What keeps a wet cell from drying out on the shelf is the seal between its case and lid. Please design that seal.

It lies in a groove in the lid. The groove's centreline is a square of 55 × 55 mm with corners of 3.5 mm radius; the groove is 3 mm wide and 1.6 mm deep. Lid and case are flat acrylic and close face to face, drawn together by eight M3 screws with about 170 N each. The screws also press the cell's contents, so the seal should use only a small part of that force.

Inside is dilute sodium sulfate, close to room pressure, at room temperature. The lid comes off now and then, and the seal goes back in. We need 5 a year.

At almost no pressure the seal needs only steady contact, even after the lid has been off. Silicone sheet of 50 Shore A suits the salt solution and springs back. Five a year don't pay for a mould, so I cut the ring from 2 mm sheet with a laser, in one piece and without a joint.

The 2 mm thickness in a 1.6 mm groove gives a squeeze of 0.4 mm, or 20%, fixed by the faces that meet.

The band is 2 mm wide and follows the groove's centreline, with 0.5 mm free on each side. Rubber keeps its volume, so it needs that space: its section of 4 mm² fills 83% of the groove's 4.8 mm².

Over a length of 214 mm, and with a modulus near 2.5 MPa, the squeeze takes at least 428 × 2.5 × 0.2 = 214 N. The screws give some 1,360 N.

The model, in CadQuery:

```python
"""Gasket. The origin is the middle of the 44 x 52 pocket in the case; the ring's centre lies at x = 4, y = 0."""

import cadquery as cq

POCKET_W = 44
POCKET_H = 52
POCKET_R = 2
BAY_L = 8
GASKET_W = 2
GASKET_T = 2
GROOVE_W = 3
CASE_SHIFT = BAY_L / 2  # from the pocket's middle to the ring's, along x: the ring also goes round two bays at one side of the pocket


def rounded(width, height, radius, thickness, at=(0, 0)):
    return (
        cq.Workplane("XY")
        .center(*at)
        .rect(width, height)
        .extrude(thickness)
        .edges("|Z")
        .fillet(radius)
    )


def gasket_line(thickness, beside=0):
    """The plate whose edge is the middle of the gasket and of its groove, or runs beside it."""
    return rounded(
        POCKET_W + BAY_L + GROOVE_W + 2 * beside,
        POCKET_H + GROOVE_W + 2 * beside,
        POCKET_R + GROOVE_W / 2 + beside,
        thickness,
        (CASE_SHIFT, 0),
    )


def gasket_band(width, thickness):
    return gasket_line(thickness, width / 2).cut(gasket_line(thickness, -width / 2))


result = gasket_band(GASKET_W, GASKET_T)
```
